- Brings light from a lamp in a toy robot's fist to the muzzle of the blaster it holds. The blaster has no wires.
- Measured from the top of the fist, on the axis of the blaster's peg.
- Lamp: a 3 mm LED pointing up the axis, with its tip 12.4 mm below the top of the fist. The peg ends 12 mm below.
- Channel: 3.1 mm square, up the peg. From there the way to the muzzle is forward at right angles, centred 4 mm above the fist, through the hollow blaster. At 25 mm ahead of the axis a 3 mm bar has over 1.5 mm free all round.
- Muzzle: a tinted, hollow insert that begins 35.6 mm ahead of the axis; its bore is at least 6.3 mm over the first 10 mm.
- The blaster's two halves close on the guide.
- It must survive drops.
- 200,000 a year.

The light has to turn a right angle, and a solid clear bar can do that by itself. I mould it in clear polycarbonate, which is tough enough for drops, as an L 3 mm square.

The outer corner is cut off by a flat, 2.4 mm along one way and 3 mm along the other. It spans 2.4 mm of the short arm's 3 mm, so a fifth of the light coming straight up misses it and is lost through the top. The rest meets it at 51° from square. Polycarbonate reflects everything beyond about 39°, so the flat works as a mirror without any coating, and the long arm carries the light on.

The short arm ends flush with the peg, 0.4 mm from the lamp's tip. The long arm ends 41 mm ahead of the axis, 5.4 mm inside the muzzle, so the light comes out where it is wanted. The channel in the peg locates the short arm with 0.05 mm a side, and the guide needs no fixing of its own. It can turn by about 2°, which is 1.4 mm at the far end, and the muzzle's bore keeps that end in place. Draft is only 0.6°. The gate is on the side of the long arm, 25 mm ahead of the axis, because a scar on either end would scatter the light and one on the short arm would jam in the channel.

The inner corner has a radius of 0.5 mm, because polycarbonate can crack from a sharp corner in a drop: it loses most of its toughness where a notch is sharper than about 0.2 mm. The edge of the blaster's channel that the corner sits on must be rounded too, as a sharp one would overlap the guide by 0.14 mm. I ask the blaster's designer for a radius of 0.5 mm on that edge, in both halves. The corner then keeps the 0.05 mm that the guide has at its sides.

The model, in FreeCAD:

```python
"""Light guide. Leads the fist lamp's light round a mirror corner to the muzzle.

Drawn lying on its side: y is up from the top of the fist, x is backward, and the peg's axis is at x = 0, z = 1.5."""

import math
import FreeCAD as App
import Part
from FreeCAD import Vector

DRAFT = 0.6
PEG_L = 12
GUIDE = 3
BORE_Y = 4
MUZZLE_X = -37
INNER_R = 0.5  # against cracks; the edge of the blaster's channel there needs the same

g = GUIDE / 2
lean = math.atan2(GUIDE - 0.6, GUIDE)  # of the mirror, from the peg's axis


def contour(by=0.0, z=0.0):
    """The outline at height z, moved in by so much, with its inner corner rounded."""
    middle = Vector(-g - INNER_R, BORE_Y - g - INNER_R, z)
    r = INNER_R + by
    start = middle + Vector(0, r, 0)
    halfway = middle + Vector(r * math.sqrt(0.5), r * math.sqrt(0.5), 0)
    end = middle + Vector(r, 0, 0)
    sides = Part.makePolygon([
        end,
        Vector(-g + by, -PEG_L + by, z),
        Vector(g - by, -PEG_L + by, z),
        Vector(g - by, BORE_Y - g - by * math.tan(lean / 2), z),
        Vector(-g + 0.6 - by * math.tan(math.pi / 4 - lean / 2), BORE_Y + g - by, z),
        Vector(MUZZLE_X - 4 + by, BORE_Y + g - by, z),
        Vector(MUZZLE_X - 4 + by, BORE_Y - g + by, z),
        start,
    ])
    return Part.Wire(sides.Edges + [Part.Arc(start, halfway, end).toShape()])


guide = Part.makeLoft([contour(), contour(GUIDE * math.tan(math.radians(DRAFT)), GUIDE)], True, True)

result = guide
Part.show(result)
```
